Above the power supplies the server's rear wall has an opening that must let warm air out, keep radio noise in, and support the cover's sealing gasket.

Dimensions run from the server's middle (x), its rear edge forward (y) and its underside (z). The wall's inner face is at y 5. The opening spans x 84 to 208, from z 51 up, and is open at the top. Two 3.4 mm holes at x 78.5 and 213.5, z 64.5, take M3 screws from outside.

The gasket is 130 × 10 mm and 2 mm thick, centred at x 148, y 13. The cover's underside, at z 85.1, should squeeze it to about 1.1 mm; allow 20 N. Below, the supplies' steel roof ends at z 45.4. At the sides there is room from x 50 to x 220. No hole may pass a 5 mm ball. We make 30,000 servers a year, with one each.

The gasket sets the height: 1.1 mm under the cover puts the seat at z 84. A single bend then gives both jobs, an upright panel behind the opening and a flange on top. Stamped 1 mm galvanised steel is conductive without further finishing, which the screening needs.

The panel lies against the wall's inner face from x 73 to 219 and down to z 47, so it overlaps the opening on three sides. The flange runs forward to y 21 and gives the 10 mm gasket a flat seat. With 20 N on it, bending at the fold is below 10 MPa.

The vents are 4.4 mm squares at 6 mm pitch, 20 across and 5 high. Together they open 1,936 mm², about 54% of the field, with 1.6 mm of metal between them.

The screws come from outside, and loose nuts would have to be held under the flange, so the panel has two drawn collars tapped M3.

CAD program (CadQuery, mm):

```python
"""Supply filler."""

import cadquery as cq

T = 1
COLLAR_H, VENT, VENT_PITCH = 1, 4.4, 6
REAR_Y, REAR_TOP = 4, 84
FILLERS = {"Middle filler": ((-72, 45), 27), "Supply filler": ((73, 219), 51)}  # x, and z where its opening begins


def strip(ends, y, z):
    """Sheet that is bent between its upright and its top flange."""
    sheet = (
        cq.Workplane("YZ", origin=(ends[0], 0, 0))
        .polyline([
            (y[0], z[0]),
            (y[0], z[1]),
            (y[1], z[1]),
            (y[1], z[1] - T),
            (y[0] + T, z[1] - T),
            (y[0] + T, z[0]),
        ])
        .close()
        .extrude(ends[1] - ends[0])
    )
    middle = sum(ends) / 2
    inside = cq.selectors.NearestToPointSelector((middle, y[0] + T, z[1] - T))
    outside = cq.selectors.NearestToPointSelector((middle, y[0], z[1]))
    return sheet.edges("|X").edges(inside).fillet(T).edges("|X").edges(outside).fillet(2 * T)


def peg(points, d, y):
    """Cylinders on the points, between two depths."""
    return cq.Workplane("XZ", origin=(0, y[0], 0)).pushPoints(points).circle(d / 2).extrude(y[0] - y[1])


def collar(body, points, y):
    """Drawn collars, tapped M3."""
    return body.union(peg(points, 3 + T, (y, y + COLLAR_H))).cut(peg(points, 3, (y - T, y + COLLAR_H)))


def vents(u, v, y):
    """As many square vent holes as the field takes."""
    nu, nv = [int((b - a - VENT) / VENT_PITCH) + 1 for a, b in (u, v)]
    return (
        cq.Workplane("XZ", origin=(sum(u) / 2, y, sum(v) / 2))
        .rarray(VENT_PITCH, VENT_PITCH, nu, nv)
        .rect(VENT, VENT)
        .extrude(T, both=True)
    )


name = "Supply filler"

(x0, x1), bottom = FILLERS[name]
seats = [(x0 + 5.5, (bottom + 78) / 2), (x1 - 5.5, (bottom + 78) / 2)]

filler = strip((x0, x1), (REAR_Y + T, 21), (bottom - 4, REAR_TOP))
filler = filler.cut(vents((x0 + 11, x1 - 11), (bottom, REAR_TOP - 4), REAR_Y + 1.5 * T))
filler = collar(filler, seats, REAR_Y + 2 * T)

result = filler
```
